The belly of a small quadcopter needs a light, cheap plate that clamps four 6 mm thick arms from below, each running 40° off the cross axis and carrying 16 N of thrust 112.5 mm from the centre. From that centre, nose toward -y, M3 screws pass up through it at (±10, ±10), (±25, ±21), (±12.5, ±25), (±10, 71) and (±14.3, -71) mm; a 9.4 mm buzzer sounds through it at (0, -33.5), held by M2 screws at (±5, -39), and two panel tabs of 1.9 × 2.4 mm enter its top by 1.1 mm at (±10, -49.5). Lamps on a 14 mm square board shine through its middle, a 13 × 19 mm receiver lies on it at (0, 50), the ground is 10 mm below the arms with 5 mm to stay free, and 4,000 are needed a year for outdoor use.

The plate must hold the arms firmly yet weigh little, so I rout it from 3 mm 7075-T6 and anodise it. With 1.65 mm screw heads below, 5.35 mm stays free to the ground.

Four ears, 12.2 mm wide, follow the arms out to 38.5 mm from the centre. They keep the full 3 mm, because the arms bear there. Between them a 2 mm deep pocket in the upper face leaves a 1 mm floor, with full-height bosses round the stack screws. The pocket runs on to the rear, where the receiver lies in it.

M3 holes are 3.3 mm. The tabs get slots of 2.3 × 4.4 mm, 2 mm deep, so they do not break through. The buzzer has a 7.6 mm port, and four rounded windows let the lamps shine down. Inside corners are at least 1.1 mm in radius, so a 2 mm cutter can run round them.

The part in CadQuery (millimetres):

```python
"""Bottom plate."""

import math
import cadquery as cq

MOTOR_X, MOTOR_Y = 86, 72.5
ARM_ANGLE = math.degrees(math.atan2(MOTOR_Y, MOTOR_X))
PLATE_T = 3
M3_CLEAR = 3.3
M2_CLEAR = 2.3
CUT_R, POCKET_R = 1.1, 1.6  # least inside corners of routed and milled pieces, for cutters of 2 and 3
STACK = [(10, -10), (10, 10)]  # 20 x 20 mm stack pattern
ARM_SCREWS = [(25, -21), (25, 21)]
POSTS = [(12.5, -25), (12.5, 25), (10, 71)]
CHEEK_FOOT = (14.3, -71)
BUZZER_Y, BUZZER_PORT, BUZZER_SCREW = -33.5, 7.6, (5, -39)
TAB_SLOT = (2.3, 4.4)
NOSE_TAB = (10, -49.5)
BOTTOM_EAR = 38.5
EAR_HALF = 6.1
WAIST_HALF = 6.6
WAIST_R = 10
CROTCH = (19.3, 24.8, 4)
BOTTOM_NOSE = [(5, -73.5), (10, -76), (17.2, -76, 0.5), (17.2, -57), (12.8, -50), (12.8, -33)]
BOTTOM_TAIL = [(10, 34.5, 1.6), (14.5, 40.5), (14.5, 58), (10, 60.5), (10, 64.5), (14.5, 70), (14.5, 74), (8.5, 75), (5, 72.3)]
BOTTOM_WINDOWS = [
    [(2.3, 57), (6.2, 59), (6.2, 66), (2.3, 66)],
    [(2.3, 47), (6.2, 44.5), (6.2, 54), (2.3, 51.5)],
    [(2.3, 33.5), (6.2, 35.5), (6.2, 42), (2.3, 40.5)],
    [(1.5, -24), (4.5, -25.5), (4.5, -17.8), (1.5, -16.3)],
    [(3, -65), (9, -63.7), (9, -59), (6, -56), (6, -48.5), (3, -47.3)],
]
BUZZER_ARC_R, BUZZER_ARC_W, BUZZER_ARC_SPAN = 7.8, 2.2, (-22, 55)
BELLY_WINDOWS = [(3.7, -1.9, 3.3, 9.2), (3.7, 5.4, 3.3, 3), (-2.1, 1.5, 6, 2.8), (-2.1, -2.5, 6, 2.8)]  # x, y, width, length
POCKET_D = 2
POCKET_WING = [(13.4, 6.4), (6.4, 6.4, 3.5), (6.4, 13.6, 3.5), (13.6, 13.6, 3.5), (13.6, 8.3), (17.2, 8.3), (24.7, 15.1), (21.3, 17.7), (21.3, 21.3), (8.8, 21.3)]  # round the screws' bosses
POCKET_FRONT = (8.8, -26.5)
POCKET_TAIL = [(8.8, 30), (8.3, 35.5), (12.7, 41.2), (12.7, 57), (8.2, 59.5), (8.2, 67.5)]


def shape(points, radius=0):
    """A closed outline from its corners, each rounded by its own third number or by radius."""
    outline = cq.Workplane("XY")
    for i, corner in enumerate(points):
        before, after = points[i - 1], points[(i + 1) % len(points)]
        p, r = cq.Vector(*corner[:2]), corner[2] if len(corner) > 2 else radius
        u, v = (cq.Vector(*before[:2]) - p).normalized(), (cq.Vector(*after[:2]) - p).normalized()
        half = u.getAngle(v) / 2
        rounded = r > 0 and half <= 1.56
        setback = r / math.tan(half) if rounded else 0
        start = p + u * setback
        outline = outline.lineTo(start.x, start.y) if i else outline.moveTo(start.x, start.y)
        if rounded:
            middle = p + (u + v).normalized() * (r / math.sin(half) - r)
            end = p + v * setback
            outline = outline.threePointArc((middle.x, middle.y), (end.x, end.y))
    return outline.close()


def flipped(points):
    return [(-p[0], *p[1:]) for p in points]


def pairs(points):
    return points + flipped(points)


def whole(half):
    """The outline of a symmetric piece from its +x half."""
    return half + flipped(half)[::-1]


def along_arm(s, v):
    """The place in the frame that lies s from the centre along the rear left arm, and v beside it."""
    a = math.radians(ARM_ANGLE)
    return s * math.cos(a) - v * math.sin(a), s * math.sin(a) + v * math.cos(a)


def cross(reach):
    """The +x half of the four ears that clamp the arms."""
    rear = [along_arm(reach, -EAR_HALF), along_arm(reach, EAR_HALF), CROTCH]
    waist = (WAIST_HALF / math.sin(math.radians(ARM_ANGLE)), 0, WAIST_R)
    return [(p[0], -p[1], *p[2:]) for p in rear[::-1]] + [waist] + rear


def plate_pocket(front, rear):
    """The pocket under the arms' roots, with its own two ends."""
    return shape(whole(front + [(p[0], -p[1], *p[2:]) for p in POCKET_WING[::-1]] + POCKET_WING + rear), POCKET_R)


def arc_slot(radius, width, start, span):
    """The outline of a round-ended slot along an arc about the buzzer."""
    def at(r, angle):
        a = math.radians(angle)
        return r * math.cos(a), BUZZER_Y + r * math.sin(a)

    inner, outer = radius - width / 2, radius + width / 2
    middle, end = start + span / 2, start + span
    return (
        cq.Workplane("XY")
        .moveTo(*at(outer, start))
        .threePointArc(at(outer, middle), at(outer, end))
        .tangentArcPoint(at(inner, end), relative=False)
        .threePointArc(at(inner, middle), at(inner, start))
        .tangentArcPoint(at(outer, start), relative=False)
        .close()
    )


plate = shape(whole(BOTTOM_NOSE + cross(BOTTOM_EAR) + BOTTOM_TAIL), CUT_R).extrude(PLATE_T)
for window in BOTTOM_WINDOWS:
    plate = plate.cut(shape(window, CUT_R).extrude(PLATE_T))
    plate = plate.cut(shape(flipped(window), CUT_R).extrude(PLATE_T))
for x, y, width, length in BELLY_WINDOWS:
    plate = plate.cut(
        cq.Workplane("XY").center(x, y).rect(width, length).extrude(PLATE_T).edges("|Z").fillet(CUT_R)
    )
start, span = BUZZER_ARC_SPAN
for angle in (start, 180 - start - span):
    plate = plate.cut(arc_slot(BUZZER_ARC_R, BUZZER_ARC_W, angle, span).extrude(PLATE_T))

pocket = plate_pocket([POCKET_FRONT], POCKET_TAIL).extrude(POCKET_D)
plate = plate.cut(pocket.translate((0, 0, PLATE_T - POCKET_D)))

top = cq.Workplane("XY", origin=(0, 0, PLATE_T))
plate = (
    plate.copyWorkplane(top)
    .pushPoints(pairs([NOSE_TAB]))
    .slot2D(TAB_SLOT[1], TAB_SLOT[0], 90)
    .cutBlind(-POCKET_D)
    .copyWorkplane(top)
    .pushPoints([(0, BUZZER_Y)])
    .hole(BUZZER_PORT)
    .copyWorkplane(top)
    .pushPoints(pairs(STACK + ARM_SCREWS + POSTS + [CHEEK_FOOT]))
    .hole(M3_CLEAR)
    .copyWorkplane(top)
    .pushPoints(pairs([BUZZER_SCREW]))
    .hole(M2_CLEAR)
)

result = plate
```
